- Function: drives a slender shaft that runs the length of a robot's forearm.
- It is clamped between two bearings' inner rings by a screw in the shaft's end. The front ring's face is X = 0, the rear one's X = 21.
- Inner rings: 12 mm bore, 18.4 mm outside. The outer rings must stay free.
- Shaft: 12.01 mm, key 4 mm wide and 1.5 mm proud, X = 3.5 to 17.5.
- Pinion: module 1.5, 36 teeth, 20° pressure angle, X = 3 to 16, axis 87 mm away.
- A gear turning at another speed ends at X = 0; the housing's wall stands at X = 20, with a 32 mm bearing bore in it.
- Peak 11.3 N m, reversing, about 2,000 rpm, in grease.
- Each year 400 are needed.

Clamped between two rings, this wheel is also their spacer, so its length is 21 mm. Its ends are 18 mm across, just under the 18.4 mm inner rings, and so never rub on the outer rings.

Those ends are only 2 mm long. Behind them the hub grows to 30 mm, which leaves 7.2 mm over the keyway where the key works, and still 1 mm to the housing's wall. The key carries 11.3 / 0.006 = 1,880 N on 1.5 x 10 mm, or 125 MPa. The highest local pressure is on the tooth flanks, where 11.3 / 0.06 = 188 N gives about 310 MPa; case-hardened flanks bear over 1,000 MPa.

Eighty teeth follow from the 87 mm centre distance. The rim is 123 mm across and 12 mm wide, from X = 4 to 16, 4 mm clear of both the neighbouring gear and the wall.

The bore is 11.99 mm, a light press on the shaft, and the keyway is broached right through. 16MnCr5 is hobbed, case-hardened, and ground in bore and flanks.

The model, in build123d:

```python
"""Twist wheel. z = 0 is its rear end, at the brief's X = 21, and z runs toward the front: X = 21 - z."""

import math
from typing import NamedTuple
from build123d import *

Z = Vector(0, 0, 1)


class Wheels(list):
    """An outline drawn anticlockwise round circles (u, v, radius), like a belt; a negative radius is a hollow."""

    def circles(self, inset):
        return [(Vector(u, v), r - inset) for u, v, r in self]

    def face(self, inset=0):
        circles, normals, edges = self.circles(inset), [], []
        pairs = list(zip(circles, circles[1:] + circles[:1]))
        for (a, ra), (b, rb) in pairs:
            normals.append((b - a).normalized().rotate(Axis.Z, -math.degrees(math.acos((ra - rb) / (b - a).length))))
        for k, ((a, ra), (b, rb)) in enumerate(pairs):
            before, after = normals[k - 1], normals[k]
            if ra:
                edges.append(Edge.make_tangent_arc(a + before * ra, Z.cross(before), a + after * ra))
            edges.append(Edge.make_line(a + after * ra, b + after * rb))
        return Face(Wire(edges))


class Corners(Wheels):
    """An outline drawn anticlockwise through corners (u, v, radius)."""

    def circles(self, inset):
        points, out = [Vector(u, v) for u, v, _ in self], []
        for k, (_, _, r) in enumerate(self):
            a, b = (points[k] - points[k - 1]).normalized(), (points[(k + 1) % len(self)] - points[k]).normalized()
            if r:
                r = max(r - inset, min(r, 3) / 2) if a.cross(b).Z > 0 else -r - inset
            out.append((points[k] + Z.cross(a + b) * ((r + inset) / (1 + a.dot(b))), r))
        return out


def oblong(u0, v0, u1, v1, r=0):
    return Corners([(u0, v0, r), (u1, v0, r), (u1, v1, r), (u0, v1, r)])


CLEARANCE = {3: 3.4, 4: 4.5, 5: 5.5, 6: 6.6, 8: 9, 10: 11, 12: 13.5, 16: 17.5, 20: 22}


class Round(NamedTuple):
    """A turned piece from z = 0 up: (diameter, where it ends) outside and inside."""
    outside: list
    inside: list = ()
    edge: float = 0.5
    neck: tuple = ()  # the groove in which a hob runs out or a set screw bears: diameter, from, to
    relief: tuple = ()  # the groove in a blind bore in which a slotting tool runs out

    @property
    def length(self):
        return self.outside[-1][1]

    def contour(self, inner=False):
        """(diameter, z) along the outside or the bore, with a chamfer on each edge that stands proud."""
        steps, sign, points, start = (self.inside or [(0, self.length)]) if inner else self.outside, -1 if inner else 1, [], 0
        for k, (d, end) in enumerate(steps):
            a, b = (min(self.edge, max(sign * (d - steps[n][0]) / 4, 0)) if 0 <= n < len(steps) else self.edge for n in (k - 1, k + 1))
            plain = inner and d < 11.5  # a drilled hole
            points += [(d - 2 * sign * a, start), (d, start + a)] if a and not plain else [(d, start)]
            points += [(d, end - b), (d - 2 * sign * b, end)] if b and not plain else [(d, end)]
            start = end
        return points


SEAT = 0.01
KEYS = {12: (4, 4, 2.5), 17: (5, 5, 3), 19: (6, 6, 3.5), 24: (8, 7, 4), 25: (8, 5, 3.1), 35: (10, 8, 5)}  # DIN 6885 (25: its low form) by shaft: width, height, depth in the shaft
WRIST_MODULE = 1.5
WRIST_TEETH = (36, 80)
BACKLASH = 0.1  # by which the teeth of splines and mitre gears are thinned
GROUND_BACKLASH = 0.025  # the same for the spur gears, in modules: their flanks are ground after hardening
SHAFT = 12


def tip(module, teeth):
    return module * (teeth + 2)


WHEEL_TIP = tip(WRIST_MODULE, WRIST_TEETH[1])
FACE_WIDTH = 12
TWIST_WHEEL = Round([(18, 2), (30, 5), (WHEEL_TIP, 5 + FACE_WIDTH), (30, 19), (18, 21)], [(SHAFT - SEAT, 21)], 0.3)


def turned(profile, plane=Plane.XY, mode=Mode.ADD):
    """Revolves (diameter, height) points about the plane's normal."""
    section = Face(Wire.make_polygon([plane.from_local_coords((d / 2, 0, h)) for d, h in profile]))
    revolve(section, Axis(plane.origin, plane.z_dir), mode=mode)


def disc(d, z0, z1, plane=Plane.XY, bore=0, mode=Mode.ADD):
    turned([(bore, z0), (d, z0), (d, z1), (bore, z1)], plane, mode)


def prism(outline, plane, height, inset=0, mode=Mode.ADD):
    extrude(plane * outline.face(inset), height, dir=plane.z_dir, mode=mode)


def holes(profile, planes):
    with BuildPart() as tool:
        turned(profile)
    add([tool.part.moved(p.location) for p in planes], mode=Mode.SUBTRACT)


def passed(*sets):
    """Clearance holes, with their spot faces or counterbores."""
    for b in sets:
        d, (wide, high) = CLEARANCE[b.m], b.spot or (0, 0)
        holes([(0, 0), (d, 0), (d, b.grip), *([(wide, b.grip), (wide, b.grip + high)] if b.spot else []), (0, b.grip + high)], b.planes())


def lathed(shape):
    turned(shape.contour() + shape.contour(inner=True)[::-1])
    if shape.neck:
        disc(2 * shape.neck[0], *shape.neck[1:], bore=shape.neck[0], mode=Mode.SUBTRACT)
    if shape.relief:
        disc(*shape.relief, mode=Mode.SUBTRACT)


def keyway_reach(shaft):
    _, height, sunk = KEYS[shaft]
    return shaft / 2 - sunk + height + 0.3


def keyway(shaft, z0, z1, plane=Plane.XY):
    """In a hub, toward +x."""
    prism(oblong(0, -KEYS[shaft][0] / 2, keyway_reach(shaft), KEYS[shaft][0] / 2), plane.offset(z0), z1 - z0, mode=Mode.SUBTRACT)


def half_tooth(module, teeth, r, backlash=BACKLASH):
    """Half the angle, in degrees, that a 20 degree involute tooth takes at radius r."""
    def involute(a):
        return math.tan(a) - a
    pitch, pressure = module * teeth / 2, math.radians(20)
    return math.degrees((math.pi * module / 2 - backlash) / (2 * pitch) + involute(pressure) - involute(math.acos(min(pitch * math.cos(pressure) / r, 1))))


def hobbed(module, teeth, z0, z1, backlash=BACKLASH):
    """Cuts the tooth gaps; a tooth stands on +x."""
    pitch = module * teeth / 2
    radii = (pitch - 1.25 * module, pitch, pitch + 1.05 * module)
    lower = [Vector(r, 0, z0).rotate(Axis.Z, half_tooth(module, teeth, r, backlash)) for r in radii]
    upper = [Vector(r, 0, z0).rotate(Axis.Z, 360 / teeth - half_tooth(module, teeth, r, backlash)) for r in radii]
    gap = Face(Wire([Edge.make_three_point_arc(*lower), Edge.make_tangent_arc(lower[2], Z.cross(lower[2]), upper[2]), Edge.make_three_point_arc(*upper[::-1]), Edge.make_line(upper[0], lower[0])]))
    extrude([gap.rotate(Axis.Z, 360 * k / teeth) for k in range(teeth)], z1 - z0, dir=Z, mode=Mode.SUBTRACT)


shape = TWIST_WHEEL
module = WRIST_MODULE
teeth = WRIST_TEETH[1]
z0 = TWIST_WHEEL.outside[1][1]
z1 = TWIST_WHEEL.outside[2][1]
shaft = SHAFT
keyed = (0, TWIST_WHEEL.length)
bolts = None

with BuildPart() as gear:
    lathed(shape)
    if shaft:
        keyway(shaft, *keyed)
    if bolts:
        passed(bolts)
    hobbed(module, teeth, z0, z1, GROUND_BACKLASH * module)

result = gear.part
```
